- Holds the control box of a transfer cart, which slides in from the cart's side and must come out again for service.
- Box: 400 mm wide, 452 mm over the sockets on its side walls, with a front panel 440 mm wide; 336 mm deep and 207 mm high over its roof screws; about 25 kg. Four M8 screws from below enter it at ±55 mm along the cart and ±132 mm in depth, from the middle of its floor.
- Six cable plugs sit on the box's two side walls, centred 121 mm above its underside. Each hood is 93 mm high and 43 mm wide. In depth they lie from 140 mm behind to 114 mm ahead of the box's middle. They are fitted by hand from below, outside the bay.
- Frame to weld to: a girder's web 173 mm behind the box's middle; a rail below; a band whose underside is 220 mm above that rail.
- Skirts begin 224 mm ahead of the box's middle.
- Heat from the box's floor must get away.
- 60 a year.

The box needs a floor to slide on and two walls to tie that floor to the band. One sheet of 4 mm S235, laser-cut and folded twice into a U, gives both without a press tool.

The U is 460 mm wide inside, which leaves 4 mm on each side of the sockets and 10 mm on each side of the panel. It is 220 mm high, so it fills the space between rail and band and is welded to both. Its 397 mm depth runs from the girder's web to the back of the skirts.

Each side has a window of 280 × 140 mm with 15 mm corners. The row of hoods is 254 mm long and 93 mm high, so there are 13 mm to spare at the ends and over 20 mm above and below. A 25 mm strip of wall remains over the window. Four 9 mm holes in the floor take the M8 screws. The top and front stay open, and the steel floor passes the box's heat to the air below.

The part in CadQuery (millimetres):

```python
"""Control bay. A U under the band, with its underside on z = 0 and the middle of the box at y = 0."""

import cadquery as cq

WIDTH = 2200
DECK_Z = 600
BAND = (70, 150, 8)  # box sections: width, height, wall
BAND_Z = DECK_Z - BAND[1]
SKIRT_T = 3
BAY_W = 460
MAIN = (300, 300)
MAIN_Y = 550
MAIN_OUT = MAIN_Y + MAIN[0] / 2
BAY_T, BAY_R, BAY_Z = 4, 5, 234
BAY_WINDOW = (280, 140)  # for the plugs, which are reached from under the skirts
BOX_Y = 873
BOX_BOLTS = [(x, y) for x in (-55, 55) for y in (-132, 132)]
SOCKET_Y, SOCKET_STEP, SOCKET_Z = 755, 70, 355
CLEAR = {3: 3.4, 4: 4.5, 5: 5.5, 6: 6.6, 8: 9, 10: 11, 12: 13.5, 14: 16, 16: 17.5, 20: 22}

BAY_FROM, BAY_TO, BAY_WINDOW_Y = MAIN_OUT - BOX_Y, WIDTH / 2 - SKIRT_T - BOX_Y, SOCKET_Y + 1.5 * SOCKET_STEP - BOX_Y
BAY_H = BAND_Z - BAY_Z + BAY_T

inside = (
    cq.Workplane("XY", origin=(0, BAY_FROM, BAY_T))
    .box(BAY_W, BAY_TO - BAY_FROM, BAY_H - BAY_T, centered=(True, False, False))
    .faces("<Z").edges("|Y").fillet(BAY_R)
)
bolt_holes = cq.Workplane("XY").pushPoints(BOX_BOLTS).circle(CLEAR[8] / 2).extrude(BAY_T)
windows = (
    cq.Workplane("XY", origin=(0, BAY_WINDOW_Y, SOCKET_Z - BAY_Z + BAY_T))
    .box(2 * BAY_W, *BAY_WINDOW)
    .edges("|X").fillet(15)
)

bay = (
    cq.Workplane("XY", origin=(0, BAY_FROM, 0))
    .box(BAY_W + 2 * BAY_T, BAY_TO - BAY_FROM, BAY_H, centered=(True, False, False))
    .faces("<Z").edges("|Y").fillet(BAY_R + BAY_T)
    .cut(inside)
    .cut(bolt_holes)
    .cut(windows)
)

result = bay
```
